- Guides the sliding end stop of a robot's swivel axis and takes its blow. It sits on the flat iron deck of the base; heights are from that deck, lengths from the cradle's middle.
- The slider has a foot 100 long, 59.6 wide and 19.8 high, and a horn 30 long and 47 wide that rises through the cradle. It moves 37 mm each way and must not tip.
- At each end a crush cup, 35 mm across and 44 long, lies on an axis 53 mm up. Its stem is 11.9 mm. The face round the stem is flat to 31 mm across, then bevelled back 0.5 mm at the rim, which clears inside corners of up to 8.5 mm radius in a 48 mm window.
- A dog on the turning part strikes the horn at about 84 mm; its lower end sweeps past at 74 mm.
- Force in a hit: 75 kN along the cradle.
- 800 a year.

Stroke, half the horn and one cup add up to 37 + 15 + 44 = 96 mm each way. With 14 mm end walls the block is 220 mm long. It is 71 mm high, 3 mm below the dog.

The dog strikes 31 mm above the cup's axis, so the slider is tipped with 75 kN × 31 mm = 2.3 kN m. Over a 100 mm foot that is at least 23 kN upward. I therefore mill a tunnel 60 × 20 mm from below and a window only 48 mm wide above it. The 6 mm ledges left on both sides hold the foot down, and the deck closes the tunnel.

The block is C45 bar. Four M12 hold it. Two 12 mm dowels would see 330 MPa in shear if the screws' friction gave nothing. The end walls have 12 mm holes for the cups' stems.

The part in build123d (millimetres):

```python
"""Stop cradle."""

import math
from typing import NamedTuple
from build123d import *

PITCH = {3: 0.5, 4: 0.7, 5: 0.8, 6: 1, 8: 1.25, 10: 1.5, 12: 1.75, 16: 2, 20: 2.5, 24: 3}  # ISO 261
CLEAR = {3: 3.4, 4: 4.5, 5: 5.5, 6: 6.6, 8: 9, 10: 11, 12: 13.5, 16: 17.5, 20: 22}  # ISO 273
SINK = {4: 8, 5: 10, 6: 11, 8: 15, 10: 18, 12: 20, 16: 26, 20: 40}
DRAFT = 1.5
LEAD_IN = 0.5
WAYS = {"+X": (1, 0, 0), "-X": (-1, 0, 0), "+Y": (0, 1, 0), "-Y": (0, -1, 0), "+Z": (0, 0, 1), "-Z": (0, 0, -1)}


class Seat(NamedTuple):
    """A round face or bore that looks along up: its floor lies at level and its mouth rise above that. island leaves a spigot."""
    name: str
    up: str
    level: float
    d: float
    rise: float
    at: tuple = (0, 0)
    fit: bool = False
    island: float = 0


class Flat(NamedTuple):
    """A milled face, pocket or keyway between the limits u and v, with corners of radius r."""
    name: str
    up: str
    level: float
    u: tuple
    v: tuple
    rise: float
    r: float = 11


class Holes(NamedTuple):
    """Holes from level inward: "tap", "clear" (for that screw), "drill" or "ream". sink is the height of a counterbore above level, and run_out how far the drill goes past the reamer."""
    name: str
    up: str
    level: float
    at: list
    kind: str
    size: float
    depth: float
    sink: float = 0
    sink_d: float = 0
    run_out: float = 1


def grid(us, vs):
    return [(u, v) for u in us for v in vs]


def sleeve(bore, od, z0, z1):
    return [(bore / 2, z0), (od / 2, z0), (od / 2, z1), (bore / 2, z1)]


CRADLE, CRADLE_END, TUNNEL, CRADLE_WINDOW = (220, 100, 71), 14, (60, 20), 48  # length, width, height; end wall; width, height; width
CRADLE_ROOM = CRADLE[0] / 2 - CRADLE_END
BUFFER_STEM = 12
BUFFER_HEIGHT = 53
CRADLE_BOLTS, CRADLE_DOWELS = grid((-97, 97), (-38.5, 38.5)), [(-62, 40), (62, -40)]
CRADLE_SCREWS = Holes("base screws", "+Z", 50, CRADLE_BOLTS, "clear", 12, 51, CRADLE[2] - 50)
CRADLE_CUTS = [Flat("tunnel", "-Z", TUNNEL[1], (-CRADLE[0] / 2 - 12, CRADLE[0] / 2 + 12), (-TUNNEL[0] / 2, TUNNEL[0] / 2), TUNNEL[1]),
               *(Flat("window", up, level, (-CRADLE_ROOM, CRADLE_ROOM), (-CRADLE_WINDOW / 2, CRADLE_WINDOW / 2), rise, 8.5) for up, level, rise in (("-Z", 36, 36 - TUNNEL[1]), ("+Z", 35, CRADLE[2] - 35))), CRADLE_SCREWS]
CRADLE_JIG_HOLES = [Holes("dowels", "-Z", 0, CRADLE_DOWELS, "ream", 12, 17, run_out=0.2),
                    *(Holes("buffer stem", up, sum(WAYS[up]) * CRADLE[0] / 2, [(0, BUFFER_HEIGHT)], "drill", BUFFER_STEM, CRADLE_END + 1) for up in ("+X", "-X"))]


def point(up, level, at=(0, 0)):
    """The point at level on the axis of up, with at on the two other axes."""
    p = list(at)
    p.insert("XYZ".index(up[1]), level)
    return tuple(p)


def spot(up, level, at=(0, 0), turn=0):
    """A place at that point, with its z along up."""
    return Plane(point(up, level, at), x_dir=point(up, 0, (1, 0)), z_dir=WAYS[up]).location * Rot(0, 0, turn)


def outline(corners):
    """A sketch through corners (u, v) or (u, v, radius)."""
    if sum(a[0] * b[1] - a[1] * b[0] for a, b in zip(corners, corners[1:] + corners[:1])) < 0:
        corners = corners[::-1]
    bends = []
    for a, b, c in zip(corners[-1:] + corners, corners, corners[1:] + corners[:1]):
        here, r = Vector(b[:2]), b[2] if len(b) > 2 else 0
        p, q = (Vector(a[:2]) - here).normalized(), (Vector(c[:2]) - here).normalized()
        half = math.radians(p.get_angle(q)) / 2
        bends.append([here + p * (r / math.tan(half)), here + (p + q).normalized() * (r / math.sin(half) - r), here + q * (r / math.tan(half))] if r else [here])
    with BuildSketch() as sketch:
        with BuildLine():
            for bend, following in zip(bends, bends[1:] + bends[:1]):
                if len(bend) > 1:
                    ThreePointArc(*bend)
                if (following[0] - bend[-1]).length > 1e-6:
                    Line(bend[-1], following[0])
        make_face()
    face = sketch.face()
    return face if face.normal_at().Z > 0 else -face


def oblong(u, v, r=0):
    return [(u[0], v[0], r), (u[1], v[0], r), (u[1], v[1], r), (u[0], v[1], r)]


def seen_from(up, corners):
    """Corners on the two other axes, as they lie in spot(up, ...)."""
    return [(c[0], c[1] if up in ("+X", "-Y", "+Z") else -c[1], *c[2:]) for c in corners]


def slab(up, level, corners, height, draft=DRAFT, edge=0):
    """An outline drawn from level along up, with draft, and its far edge rounded."""
    with BuildPart() as part:
        extrude(outline(seen_from(up, corners)), height, taper=draft)
        if edge:
            fillet(part.faces().sort_by(Axis.Z)[-1].edges(), edge)
    return spot(up, level) * part.part


def turned(profile, up="+Z", at=(0, 0)):
    """A profile (r, z) revolved about the axis up through at."""
    with BuildPart() as part:
        revolve(Plane.XZ * outline(list(profile)), Axis.Z)
    return spot(up, 0, at) * part.part


def drilled(holes):
    """Diameter and depth of the drill that makes or opens these holes."""
    if holes.kind == "tap":
        return round(holes.size - PITCH[holes.size] + 0.01, 1), holes.depth + 2 * PITCH[holes.size]
    if holes.kind == "ream":
        return round(holes.size - 0.2, 1), holes.depth + holes.run_out
    return CLEAR[holes.size] if holes.kind == "clear" else holes.size, holes.depth


def machine(features):
    """Cuts faces, bores, grooves and holes from the part that is being built."""
    cutters = []
    for f in features:
        if isinstance(f, Flat):
            cutters.append(slab(f.up, f.level, oblong(f.u, f.v, f.r), f.rise, 0))
            continue
        if isinstance(f, Holes):
            d, deep = drilled(f)
            profile = [(0, -deep - d / 2 / math.tan(math.radians(70))), (d / 2, -deep)]
            profile += [(d / 2, -f.depth), (f.size / 2, -f.depth), (f.size / 2, 0)] if f.kind in ("tap", "ream") else [(d / 2, 0)]
            profile += [((f.sink_d or SINK[f.size]) / 2, z) for z in (0, f.sink) if f.sink] + [(0, f.sink)]
        elif isinstance(f, Seat) and f.fit:
            profile = [(0, 0), (f.d / 2, 0), (f.d / 2, f.rise - LEAD_IN), (f.d / 2 + LEAD_IN, f.rise), (0, f.rise)]
        elif isinstance(f, Seat) and f.island:
            profile = [(f.island / 2, 0), (f.d / 2, 0), (f.d / 2, f.rise), (f.island / 2 - LEAD_IN, f.rise), (f.island / 2, f.rise - LEAD_IN)]
        else:
            profile = sleeve(0, f.d, 0, f.rise)
        cutter = turned(profile)
        cutters += [spot(f.up, f.level, at) * cutter for at in (f.at if isinstance(f, Holes) else [f.at])]
    if cutters:
        add(cutters, mode=Mode.SUBTRACT)


def block_outline(size):
    return outline(oblong(*[(-s / 2, s / 2) for s in size[:2]], 4))


sketch = block_outline(CRADLE)
thickness = CRADLE[2]
cuts = CRADLE_CUTS + CRADLE_JIG_HOLES

with BuildPart() as plate:
    extrude(sketch, thickness, dir=(0, 0, 1))
    machine(cuts)

result = plate.part
```
